Design the frame of a small diaphragm air pump for a handheld instrument. It carries the motor and clamps the diaphragm against a chamber plate. Datum: centre of the diaphragm, on the face toward that plate; x, y in mm, y toward the motor.
- Diaphragm rim: oval, 23 x 19 outside, 19 x 15 inside. The crank's rod works through it.
- Chamber plate: 26 x 22, with 2.5 mm holes at 21 x 17 for 2.2 mm tapping screws, and locating holes of 2.2 mm at (15.5, 3) and (−9, −14.7). With its cover it is 7.4 mm thick.
- Motor: 15.5 x 12 mm body, front at y 6.6, shaft pointing to −y, 9 mm behind the face. Boss 5 mm, two M1.6 holes 11.4 mm apart; stall torque 4.2 mN m.
- Eccentric on the shaft: 4.44 mm across, 0.6 mm off centre, fitted before the motor; it turns between y −2.2 and 2.2.
- Rubber bushes: 2.9 mm bore, 3.4 mm long, behind the two locating holes, seated 2.6 mm behind the face.
- 20,000 a year.

The distance from shaft to diaphragm decides where the 1.2 mm stroke lies. I therefore make the motor's shelf and the diaphragm's seat one moulding; a separate bracket would add its own error to the 9 mm.

The plate is 2.6 mm thick, with an oval opening of 19 x 15 mm that leaves a flat seat for the rim. PBT-GF30 is stiff, which the squeezed rubber needs. Its glass fibres make it shrink unevenly and warp, so the drawing must hold the seat flat within 0.1 mm.

Four bosses behind it lengthen the screw holes to 5.6 mm. That takes all that a 13 mm screw has left after 7.4 mm of plate and cover.

The shelf is 2.2 mm thick and stays 2.2 mm clear of the turning eccentric. Its hole is 5.2 mm for the motor's boss, joined to one of 4.7 mm set 0.6 mm to the side. The eccentric passes there, already pressed on the shaft.

Two ears carry a 3 mm pin behind for the rubber bush and a 2 mm dowel in front for the chamber plate. As they stand unevenly, the plate goes on only one way round.

The model, in FreeCAD:

```python
"""Pump frame.

The origin lies 2 mm behind the brief's datum; z points toward the chamber plate, whose seat is at z = 2.
"""

import math

import FreeCAD as App
import Part
from FreeCAD import Vector

DRAFT = 0.6  # degrees, on the front of the motor's shelf
PILOT = 1.8
PIN_D = 3
HEAD_L = 26
HEAD_W = 22
FRAME_BACK = -0.6
FRAME_TOP = 2
HEAD_SCREWS = (21, 17)
PUMP_PINS = [(15.5, 3), (-9, -14.7)]
DOWEL_D = 2
WINDOW = (19, 15)
MOTOR_BOSS = 5
MOTOR_HOLES = 11.4
MOTOR_Z, MOTOR_FACE, SHELF_T = -7, 6.6, 2.2
THROW = 0.6
EYE_D = 4.5


def wedge(x0, x1, y0, y1, start, end, draft=DRAFT):
    """A block along z that narrows from start to end; a negative draft widens it."""
    inset = abs(end - start) * math.tan(math.radians(draft))
    sections = []
    for z, d in ((start, 0), (end, inset)):
        corners = [
            Vector(x0 + d, y0 + d, z),
            Vector(x1 - d, y0 + d, z),
            Vector(x1 - d, y1 - d, z),
            Vector(x0 + d, y1 - d, z),
        ]
        sections.append(Part.makePolygon(corners + corners[:1]))
    return Part.makeLoft(sections, True, True)


def slot(a, b, width, height):
    """An upright slot-shaped block, with its end arcs centred on a and b."""
    along = (b - a).normalize() * (width / 2)
    side = Vector(-along.y, along.x, 0)
    outline = [
        Part.LineSegment(a - side, b - side),
        Part.Arc(b - side, b + along, b + side),
        Part.LineSegment(b + side, a + side),
        Part.Arc(a + side, a - along, a - side),
    ]
    wire = Part.Wire([c.toShape() for c in outline])
    return Part.Face(wire).extrude(Vector(0, 0, height))


back = FRAME_BACK - 3
thickness = FRAME_TOP - FRAME_BACK
screws = [(x * HEAD_SCREWS[0] / 2, y * HEAD_SCREWS[1] / 2) for x in (-1, 1) for y in (-1, 1)]

frame = Part.makeBox(HEAD_L, HEAD_W, thickness, Vector(-HEAD_L / 2, -HEAD_W / 2, FRAME_BACK))
frame = frame.makeFillet(2.5, [e for e in frame.Edges if e.BoundBox.ZLength > thickness / 2])
ears = [
    slot(Vector(x * 0.7, y * 0.7, FRAME_BACK), Vector(x, y, FRAME_BACK), 4.6, thickness)
    for x, y in PUMP_PINS
]
frame = frame.multiFuse(ears).removeSplitter()
reach = (WINDOW[0] - WINDOW[1]) / 2
frame = frame.cut(slot(Vector(-reach, 0, FRAME_BACK), Vector(reach, 0, FRAME_BACK), WINDOW[1], thickness))

parts = []
for x, y in PUMP_PINS:  # dowels lead the chamber plate on, one way round only
    parts.append(Part.makeCylinder(DOWEL_D / 2, 2, Vector(x, y, FRAME_TOP)))
    parts.append(Part.makeCone(DOWEL_D / 2, 0.6, 0.6, Vector(x, y, FRAME_TOP + 2)))

for x, y in screws:
    parts.append(Part.makeCylinder(2.3, 3, Vector(x, y, back)))
for x, y in PUMP_PINS:
    parts.append(Part.makeCylinder(PIN_D / 2, 3, Vector(x, y, back)))

# The motor's shelf
profile = [
    (-10.5, FRAME_BACK),
    (-10.5, back),
    (-7, MOTOR_Z - 4.5),
    (7, MOTOR_Z - 4.5),
    (10.5, back),
    (10.5, FRAME_BACK),
    (-10.5, FRAME_BACK),
]
outline = Part.makePolygon([Vector(x, MOTOR_FACE, z) for x, z in profile])
shelf = Part.Face(outline).extrude(Vector(0, -SHELF_T, 0))
for x, z, radius in (
    (0, MOTOR_Z, MOTOR_BOSS / 2 + 0.1),
    (0, MOTOR_Z - THROW, EYE_D / 2 + 0.1),  # the eccentric passes here
    (-MOTOR_HOLES / 2, MOTOR_Z, 0.9),
    (MOTOR_HOLES / 2, MOTOR_Z, 0.9),
):
    shelf = shelf.cut(Part.makeCylinder(radius, SHELF_T, Vector(x, MOTOR_FACE, z), Vector(0, -1, 0)))
shelf = shelf.cut(wedge(-11, 11, 0, MOTOR_FACE - SHELF_T, FRAME_BACK, MOTOR_Z - 5, -DRAFT))
parts.append(shelf)

frame = frame.multiFuse(parts).removeSplitter()
for x, y in screws:
    frame = frame.cut(Part.makeCylinder(PILOT / 2 + 0.05, FRAME_TOP - back, Vector(x, y, back)))

result = frame
Part.show(result)
```
